Lower cover of a tilting camera head. All positions are from the crossing of the pan and tilt axes; y forward, z up.

Its underside is a ball that turns between a fixed bowl of 73.5 mm inner radius and a fixed guard of 68.3 mm outer radius, which is 48 mm wide in x. The neck, 34 mm across, passes up through it while the head tilts 30° up and 15° down, plus 2° at each end.

The camera frame stands inside on feet at x ±33, y ±33, z −28, with 3.4 mm holes for 2.9 mm screws. The hood, 2.2 mm thick, forms the head's outer surface above and laps over your part. Its six posts, 9 mm across with 2.3 mm holes, end at (±45, −86, 6), (±62, −39, −8) and (±62, 89, −21), and are screwed from below. The face begins at y = 101. A light strip on each cheek needs a lead through.

A hand on the hood brings 100 N. Indoor use, 60 a year.

A ball that runs into a head-shaped skin, with posts inside and recesses below, would need a mould with several slides. At 60 a year I print it in PA12 and paint it.

The ball has a 72 mm outer radius and a 2.2 mm wall. That leaves 1.5 mm to the bowl and 1.5 mm to the guard, which lie only 5.2 mm apart. The upper skin lies 2.4 mm under the head's surface, so the hood slides over it with 0.2 mm to spare.

The neck's slot is 38 mm wide, 2 mm clear on each side. It leans back about 7°, because the head tilts further up than down.

Four 8 mm posts rise from the ball to the frame's feet, with 2.3 mm holes for the screws. Under each hood post is a 10.5 mm seat, 3 mm thick, with a 6.5 mm recess for the screw's head. The hand's load goes through these seats into the shell and on to the frame. Each cheek has a 4 mm lead hole.

The model, in CadQuery:

```python
"""Head shell. The black underside of the head with its ball and its rear cap.
The pan and tilt axes cross at (0, -105, 568) here, not at the origin."""

import math
import cadquery as cq

NECK_Y, TILT_Z = -105, 568
HEAD_ROWS = [  # y, half width, bottom, top
    (18, 66, 548, 684), (18, 76, 538, 694), (11, 80, 534, 698), (-4, 81, 532, 700), (-34, 82, 531, 699), (-80, 82, 533, 687),
    (-128, 80, 541, 668), (-175, 77, 553, 648), (-205, 73, 565, 634), (-218, 63, 578, 626), (-218, 47, 592, 613)]
SHELL_IN = 4.6
SHELL_OUT = 2.4
BALL_R = 72
FACE_SEAM = -4
HOOD_EDGE = [(-60, 549), (-158, 556, 80), (-199, 600, 70), (-208, 625, 25), (-230, 640)]  # y, z, radius
ARC_CENTRE, ARC_R, ARC_W, ARC_FOOT = (118, 316), 335, 7, 550  # the light arc, seen from the side
HOOD_SCREWS, HOOD_SEAT = [(45, -191, 571), (62, -144, 557), (62, -16, 544)], 3
LEAD_HOLE = 4
FRAME_FOOT_Z = 540
FRAME_SCREWS = [(33, -72), (33, -138)]
CLEAR = {3: 3.4, 4: 4.5, 5: 5.5, 8: 9}  # clearance holes, ISO 273


def mix(a, b, t):
    return a + (b - a) * t


def fair(rows, mirrored=()):
    """Rows on the cubic spline that the given rows control. It runs on through both ends into its mirror image if some columns are mirrored."""
    def beyond(row, end):
        return [(-v if k in mirrored else v) if mirrored else 2 * e - v for k, (v, e) in enumerate(zip(row, end))]
    rows = [beyond(rows[1], rows[0]), *rows, beyond(rows[-2], rows[-1])]
    return [row for a, b, c in zip(rows, rows[1:], rows[2:])
            for row in ([(u + 6 * v + w) / 8 for u, v, w in zip(a, b, c)], [(v + w) / 2 for v, w in zip(b, c)])][:-1]


def tangents(line):
    """A line is the right half of a closed curve, from the centre plane round to the centre plane."""
    ends = [cq.Vector(-line[1].x, line[1].y, line[1].z), *line, cq.Vector(-line[-2].x, line[-2].y, line[-2].z)]
    return [(b - a).normalized() for a, b in zip(ends, ends[2:])]


def sunk(lines, depth):
    """The lines of the surface that lies depth under the given one. The first and the last line are flat ends."""
    def flat(line):
        return (line[-1] - line[0]).cross(cq.Vector(1, 0, 0)).normalized()
    middle = len(lines[0]) // 2
    hand = math.copysign(1, tangents(lines[0])[middle].cross(lines[-1][middle] - lines[0][middle]).x)
    axis = lines[-1][0] + lines[-1][-1] - lines[0][0] - lines[0][-1]
    first, last = (flat(line) * math.copysign(1, way * flat(line).dot(axis)) for line, way in ((lines[0], -1), (lines[-1], 1)))
    result = []
    for k, line in enumerate(lines):
        moved = []
        for i, (p, t) in enumerate(zip(line, tangents(line))):
            m = t.cross(p - lines[k - 1][i]).normalized() * hand if k else first
            n = t.cross(lines[k + 1][i] - p).normalized() * hand if k + 1 < len(lines) else last
            moved.append(p - (m + n) * (depth / (1 + m.dot(n))))
        result.append(moved)
    return result


def ring(line):
    """The closed curve through a line and its mirror image."""
    points = [*line, *(cq.Vector(-p.x, p.y, p.z) for p in line[-2:0:-1])]
    return cq.Wire.assembleEdges([cq.Edge.makeSpline(points, periodic=True, parameters=list(range(len(points) + 1)))])


def skin(lines):
    """A solid lofted through the lines: straight over the two outer spans at each end, flowing through all lines between."""
    rings = [ring(line) for line in lines]
    faces = [cq.Face.makeFromWires(rings[0]), cq.Face.makeFromWires(rings[-1])]
    for k in (0, 1, -3, -2):
        faces += cq.Face.makeRuledSurface(rings[k], rings[k + 1]).Faces()
    faces += [face for face in cq.Solid.makeLoft(rings[2:-2]).Faces() if face.geomType() != "PLANE"]
    return cq.Solid.makeSolid(cq.Shell.makeShell(faces)).fix()


def both_sides(half):
    """Points of a symmetric pattern from those of its right half."""
    return [*half, *((-p[0], *p[1:]) for p in half[::-1])]


def head_body(depth):
    lines = []
    for y, w, low, high in fair(HEAD_ROWS):
        k, soft = (high - low) / 165, min(max(-y / 150, 0), 1)
        half = [(0, low), (w * 0.4, low), (w * mix(0.68, 0.6, soft), low), (w * 0.84, low + k * mix(8, 4, soft)), (w * 0.99, low + k * 20),
                (w, low + k * mix(30, 46, soft)), (w, low + k * 80), (w * 0.96, low + k * mix(125, 115, soft)), (w * mix(0.84, 0.8, soft), high - k * mix(5, 14, soft)), (w * 0.42, high), (0, high)]
        lines.append([cq.Vector(x, y, z) for x, z in fair(half, mirrored=(0,))])
    return cq.Workplane(obj=skin(sunk(lines, depth)))


def peg(plane, d, start, end):
    return cq.Workplane(plane).workplane(offset=start).circle(d / 2).extrude(end - start)


BALL = (0, NECK_Y, TILT_Z)


def sphere(radius):
    """A sphere about the crossing of the axes, its poles at the sides."""
    return cq.Workplane(cq.Plane(origin=BALL, xDir=(0, 0, 1), normal=(1, 0, 0))).sphere(radius)


def hood_zone(lap=0):
    """Where the hood lies, seen from the side, less the lap by which the black shell reaches under it."""
    edge = [(y + lap * (z > 590), z + lap * (z < 620), *r) for y, z, *r in HOOD_EDGE]
    outline = [(30, ARC_FOOT + lap), *(p[:2] for p in edge), (-230 + lap, 720), (30, 720)]
    zone = cq.Workplane("YZ", origin=(-100, 0, 0)).polyline(outline).close().extrude(200)
    for y, z, radius in edge[1:-1]:
        zone = zone.edges(cq.selectors.NearestToPointSelector((0, y, z))).fillet(radius)
    return zone.cut(cq.Workplane("YZ", origin=(-100, *ARC_CENTRE)).circle(ARC_R + lap).extrude(200))


def led_plane(body):
    """Where the right light arc gets its leads, as a plane on the body that looks outward."""
    y, z = (c + (ARC_R - ARC_W / 2) * v for c, v in zip(ARC_CENTRE, (-math.sin(math.radians(32)), math.cos(math.radians(32)))))
    inside = cq.Edge.makeLine(cq.Vector(0, y, z), cq.Vector(200, y, z)).intersect(body.val())
    point = max((v.Center() for v in inside.Vertices()), key=lambda p: p.x)
    normal = body.val().facesIntersectedByLine((200, y, z), (-1, 0, 0))[0].normalAt(point)
    normal = normal * math.copysign(1, normal.x)
    return cq.Plane(origin=point, xDir=cq.Vector(0, 0, 1).cross(normal), normal=normal)


outside = head_body(SHELL_OUT)
ball = sphere(BALL_R).cut(cq.Workplane("XY", origin=(0, NECK_Y, TILT_Z + 10)).rect(200, 200).extrude(100))
hollow = sphere(BALL_R - 2.2)
shell = outside.union(ball).cut(head_body(SHELL_IN)).cut(hollow)

# no lap where the hood narrows again
narrow = cq.Workplane("YZ", origin=(-100, -150, 567)).rect(160, 54).extrude(200)
shell = shell.cut(hood_zone(9).union(hood_zone().intersect(narrow)))
shell = shell.cut(cq.Workplane("XZ", origin=(0, FACE_SEAM - 0.1, 600)).rect(400, 400).extrude(-100))

# the opening for the neck
inner, outer = (cq.Sketch().rect(38, w).vertices().fillet(17) for w in (88, 118))
opening = (
    cq.Workplane(cq.Plane(origin=BALL, xDir=(1, 0, 0), normal=(0, -0.13, -1)))
    .workplane(offset=45)
    .placeSketch(inner, outer.moved(cq.Location(cq.Vector(0, 0, 76 - 45))))
    .loft()
)
shell = shell.cut(opening)

# seats of the camera frame
for x, y in both_sides(FRAME_SCREWS):
    post = cq.Plane(origin=(x, y, FRAME_FOOT_Z))
    shell = shell.union(peg(post, 8, -40, 0).intersect(sphere(BALL_R - 1)))
    shell = shell.cut(peg(post, 2.3, -9.5, 0))

seat_limit = head_body(SHELL_OUT + 1)
for point in both_sides(HOOD_SCREWS):
    seat = cq.Plane(origin=point)
    shell = shell.union(peg(seat, 10.5, -25, HOOD_SEAT).intersect(seat_limit))
    shell = shell.cut(peg(seat, 6.5, -30, 0)).cut(peg(seat, CLEAR[3], -1, HOOD_SEAT + 1))

# for the leads of the arcs
lead = peg(led_plane(outside), LEAD_HOLE, -5, 2)
shell = shell.cut(lead).cut(lead.mirror("YZ"))

result = shell
```
